Two hot silencers hang close behind the middle of an aircraft's wing, whose plastic skin softens near 100 °C. Something must stand between them.

- Datum: the middle of the rear face of the wing's rear spar, a flat aluminium web 28 mm high; x across, z aft. The web leans 3.5° from upright, with its top aft. The plastic skin reaches past it, by 11 mm above and 8 mm below.
- Silencers: upright cans, 58 mm across, at x ±85, from 56 mm below the datum to 40 mm above it. The nearer one begins 37 mm behind the web. Their surface may reach 400 °C.
- The engine shakes on rubber, so leave at least 10 mm in front of the cans.
- Fixing points: M4 threads in the web at x ±85, at mid-height, each with a spacer 10 mm across and 20 mm long.
- Rain, salt air and exhaust soot.
- 12 a year.

A flat sheet held off the spar is enough: it stops most of the direct radiation, and air passes on both sides. Stainless steel 304 keeps its strength at these temperatures, resists rust, though salt air and soot may stain and lightly pit it, and conducts heat poorly toward its two screws.

The sheet is 260 x 56 x 0.8 mm. The cans reach out to x ±114, so it covers them by 16 mm at each end, and it stands 14 mm above and below the spar. The cans reach 12 mm above it and 28 mm below; past its edges the skin sees them only at a slant, and takes a few per cent of their radiation. On the 20 mm spacers its front face clears the skin by 9 mm. Its rear face lies 20.8 mm behind the web, which leaves about 16 mm to the nearer can at mid-height, and 14 mm at the screws' heads and at the leaning top edge: more than the 10 mm needed.

It is laser-cut and needs no bending or paint. The corners are rounded to 10 mm, so they do not catch hands or cables. The two 4.5 mm holes give the M4 screws a little room as the hot sheet grows.

CAD program (FreeCAD, mm):

```python
"""Heat shield. Keeps the silencers' heat off the wing's rear edge. z = 0 is its front face, 20 mm behind the spar's web"""

import FreeCAD as App
import Part
from FreeCAD import Vector

SHIELD = (260, 56, 0.8)
SHIELD_SCREW_X = (-85, 85)
CLEAR = {3: 3.4, 4: 4.5, 5: 5.5, 6: 6.6, 8: 9, 12: 13}

length, width, thickness = SHIELD
plate = Part.makeBox(length, width, thickness, Vector(-length / 2, -width / 2, 0))

# The corners are the box's only edges along z
corners = [e for e in plate.Edges if abs(e.BoundBox.ZMax - e.BoundBox.ZMin) > thickness / 2]
plate = plate.makeFillet(10, corners)

holes = [Part.makeCylinder(CLEAR[4] / 2, thickness + 2, Vector(x, 0, -1)) for x in SHIELD_SCREW_X]

result = plate.cut(holes)
Part.show(result)
```
